To keep two grapple jaws in step, a link pulls the second jaw along with the first as they close, and pushes it back as they open. It joins two 49.8 mm pins whose axes are 471.1 mm apart, and each end sits between two plates with 52 mm of room. Grease comes through the pins, to the middle of each eye. The pull reaches about 300 kN at full grip, with both ends turning through some 100 degrees each time, 100,000 times or more, in mud and rain. Forty links a year are wanted.

The link is above all a tension member with two hard-working eyes. Opening the jaws puts it in compression, but so short and thick a bar does not buckle: its Euler load is about 2,900 kN. A thickness of 50 mm leaves 1 mm on each side between the plates and gives room for a bush of 50 × 60 × 50 mm in each eye. The bush pressure is 300,000 / (50 × 50) = 120 MPa, which asks for hardened steel bushes.

The shank is 42 mm wide: 300,000 / (42 × 50) = 143 MPa. Across the eyes, 102 mm less the 60 mm bore leaves the same 42 mm. At the bore's edge the stress is two to three times as high, which tempered 42CrMo4 bears. Radii of 40 mm blend the shank into the eyes.

It is plasma cut in one piece from 42CrMo4 plate, so the pull crosses no weld. The eyes have two flats, 102 mm apart, by which a vise holds the bar. Both are drilled in steps and bored in one holding, which keeps their axes parallel and their distance true.

The model, in CadQuery:

```python
"""Link bar."""

import math
import cadquery as cq


def polar(radius, angle, centre=(0, 0)):
    return (centre[0] + radius * math.cos(math.radians(angle)), centre[1] + radius * math.sin(math.radians(angle)))


PIVOT_X, PIVOT_Z = 240, 615
EYE_W = 50
LEVER_R = 100
ROD_PIN = polar(LEVER_R, 143)
LINK_PIN = polar(LEVER_R, -62)
BUSH_D = 60
BAR_W, BAR_EYE_R, BAR_EYE_FLATS, BAR_BLEND_R = 42, 52, 102, 40
ROD_END = (PIVOT_X + ROD_PIN[0], PIVOT_Z + ROD_PIN[1])
LINK_END = (-PIVOT_X - LINK_PIN[0], PIVOT_Z + LINK_PIN[1])
BAR_L = math.dist(LINK_END, ROD_END)

LINK_EYES = [(-BAR_L / 2, 0), (BAR_L / 2, 0)]

flats = cq.Workplane("XY").rect(2 * BAR_L, BAR_EYE_FLATS).extrude(EYE_W)

bar = (
    cq.Workplane("XY")
    .rect(BAR_L, BAR_W)
    .extrude(EYE_W)
    .pushPoints(LINK_EYES)
    .circle(BAR_EYE_R)
    .extrude(EYE_W)
    .intersect(flats)  # flats for the vise
    .edges("|Z")
    .filter(lambda e: abs(abs(e.Center().y) - BAR_W / 2) < 0.01)
    .fillet(BAR_BLEND_R)
    .pushPoints(LINK_EYES)
    .circle(BUSH_D / 2)
    .cutThruAll()
)

result = bar
```
